In our robot vacuum cleaner the dust box drops into a cradle from above. Dirty air comes up through the cradle into the box, and that joint needs a seal.

Both pieces have an 80 × 9 mm opening with 1.5 mm corners, one above the other. The flat faces around them are 2.1 mm apart with the box in place, give or take a few tenths. The flat is 24 mm deep front to back, and the openings start about 6.3 mm from its front edge. Suction reaches 5,000 Pa. The owner lifts the box out every few days, so the seal has to recover and stay behind. The box is held down by a plastic spring latch: please keep the push on it under 5 N. Dust, hair and some damp. 50,000 a year.

A gap that varies by tenths, with little force allowed, calls for soft foam rather than rubber. Polyurethane foam 3 mm thick is squeezed 30 % in the 2.1 mm gap and presses with about 4 kPa. It must be a sealing grade that hardly passes air, with fine cells joined only by pinholes: common open-celled foam is as soft, but at this squeeze it would leak through its sides. Closed-celled foam would be tight, but the air shut in its cells makes even soft grades press with some 15 kPa, which on this ring is 0.015 × 670 = 10 N, twice what is allowed.

The ring is 87 × 16 mm outside, with the 80 × 9 opening inside: 3.5 mm of foam all round. That fits the flat and leaves nearly 3 mm in front. Its area is about 670 mm², so it pushes the box up with 0.004 × 670 = 2.7 N, within the 5 N.

Suction pulls a long side inward with 0.005 × 80 × 2.1 = 0.8 N. The foam is glued to the cradle, which resists that and keeps it in place when the box comes out.

Flat foam is cut with a steel-rule die. Rounded corners, 3 mm outside and 1.5 inside, suit the bent rule and don't peel.

CAD program (CadQuery, mm):

```python
"""Throat gasket, with its glued face on z = 0.

y points forward. The flat's front edge lies at y = -1.7, and the opening's middle at x = 10.
"""

import cadquery as cq

THROAT = (-30, 50, -17, -8)
GASKET_T = 3

x0, x1, y0, y1 = THROAT
length, width = x1 - x0, y1 - y0
middle = ((x0 + x1) / 2, (y0 + y1) / 2, 0)

opening = (
    cq.Workplane("XY", origin=middle)
    .rect(length, width)
    .extrude(GASKET_T)
    .edges("|Z")
    .fillet(1.5)
)

gasket = (
    cq.Workplane("XY", origin=middle)
    .rect(length + 2 * 3.5, width + 2 * 3.5)
    .extrude(GASKET_T)
    .edges("|Z")
    .fillet(3)
    .cut(opening)
)

result = gasket
```
